Two level bars carry the work spindle inside a spray booth. Each spans 640 mm between the faces of two side members and is held at either end by an M8 screw on its centre line, which enters by 19 mm. The spindle's base lies on top, with M6 bolts 56 mm either side of the middle; fitters want to shift it sideways a little while setting up. One bar may carry 100 N at mid-span. Water-based mist settles on it. The yearly need is 120 bars.

The spindle's base has to shift along the bar, so a slotted section saves drilling and setting. Standard 30 × 30 mm aluminium 6063 profile with 8 mm slots takes M6 nuts anywhere along its top.

It is sawn to 640 mm. The profile's core is tapped M8, 22 mm deep, at both ends, which takes the end screws without brackets. Anodising protects it from the mist.

The section's second moment of area is about 37,000 mm⁴. With 100 N at mid-span the bar sags 100 × 640³ / (48 × 69,000 × 37,000) = 0.2 mm, even if its ends are taken as free to turn.

The model, in CadQuery:

```python
"""Crossbar."""

import cadquery as cq

WIDTH = 820
TUBE = 40
BAY_W = WIDTH - 2 * TUBE
PROFILE, SLOT, SLOT_LIP, SLOT_WIDE, SLOT_FLOOR, PROFILE_CORE, PROFILE_THREAD = 30, 8.2, 2.1, 16.5, 6, 6.8, 22  # 30 series, slot 8
SIDE_BAR = 20
CROSSBAR_L = BAY_W - 2 * PROFILE - 2 * SIDE_BAR


def profile(length):
    """T-slot profile along z, with an M8 thread in the core at z = 0."""
    half = PROFILE / 2
    side = [(half, SLOT / 2), (half - SLOT_LIP, SLOT / 2), (half - SLOT_LIP, SLOT_WIDE / 2), (half - SLOT_LIP - 2.7, SLOT_WIDE / 2), (SLOT_FLOOR, SLOT / 2 - 0.1)]
    slot = (
        cq.Workplane("XY")
        .polyline(side + [(x, -y) for x, y in side[::-1]])
        .close()
        .extrude(length)
    )
    body = cq.Workplane("XY").rect(PROFILE, PROFILE).extrude(length).edges("|Z").fillet(2)
    for i in range(4):
        body = body.cut(slot.rotate((0, 0, 0), (0, 0, 1), 90 * i))
    return (
        body.faces("<Z").workplane(origin=(0, 0, 0)).hole(PROFILE_CORE)
        .faces("<Z").workplane(origin=(0, 0, 0)).hole(8, PROFILE_THREAD)
    )


bar = (
    profile(CROSSBAR_L)
    .faces(">Z").workplane(origin=(0, 0, CROSSBAR_L)).hole(8, PROFILE_THREAD)
)

result = bar
```
